Design the outer half of a moving-coil microphone's magnetic circuit. It sits in a plastic seat 22.54 mm across; the seat's floor is datum. Inside it are bonded a neodymium ring, 17 mm outside, 4.5 mm bore, 2.5 mm thick, and on that a steel pole piece 17.8 mm across and 1.5 mm thick.

The voice coil is 18.4 mm inside and 18.9 mm outside, and hangs from 7 mm down to 5 mm above the datum. The pole piece's top should be at 6.5 mm, and nothing may stand above that. We want about 0.9 T across the gap, and the coil must never touch. The air under the diaphragm has to breathe out through the middle. Microphones live in damp cases. 20,000 a year.

The gap has to be narrow for flux, yet clear of the coil. I take the recess to 19.4 mm, which gives the coil 0.25 mm outside and makes the gap 0.8 mm.

The seat locates this part by its outside, 22.5 mm, so any runout between outside and recess comes straight off that 0.25 mm. I therefore turn outside, recess and rim in one chucking, from soft free-cutting steel bar. A pressed cup would scatter too much.

Magnet and pole piece stack to 4.0 mm, so a 2.5 mm floor brings both rims level at 6.5 mm. The steel is thick enough: 0.9 T over the gap's 88 mm² is 79 µWb, and the 1.55 mm wall has 102 mm², so it carries about 0.8 T. That leaves room for leakage before it saturates.

A 4.5 mm hole matches the magnet's, for the air. Corners are rounded to 0.5 mm. Thin zinc plating keeps rust out.

CAD program (CadQuery, mm):

```python
"""Cup, open upward; the seat's floor, the datum, is at z = 10. Its outside centres the gap in the seat, so outside, recess and rim are cut in one chucking."""

import cadquery as cq

CUP_AT, CUP_R, CUP_FLOOR, CUP_CORNER, GAP_R, VENT_D = 10, 11.25, 2.5, 0.5, 9.7, 4.5
MAGNET_T = 2.5
POLE_T = 1.5
MAGNET_AT = CUP_AT + CUP_FLOOR
CUP_TOP = MAGNET_AT + MAGNET_T + POLE_T

recess = (
    cq.Workplane("XY", origin=(0, 0, MAGNET_AT))
    .circle(GAP_R)
    .extrude(CUP_TOP - MAGNET_AT)
    .faces("<Z")
    .edges()
    .fillet(CUP_CORNER)
)

cup = (
    cq.Workplane("XY", origin=(0, 0, CUP_AT))
    .circle(CUP_R)
    .extrude(CUP_TOP - CUP_AT)
    .faces("<Z")
    .edges()
    .fillet(CUP_CORNER)
    .cut(recess)
    .faces("<Z")
    .workplane(origin=(0, 0, CUP_AT))
    .hole(VENT_D)
)

result = cup
```
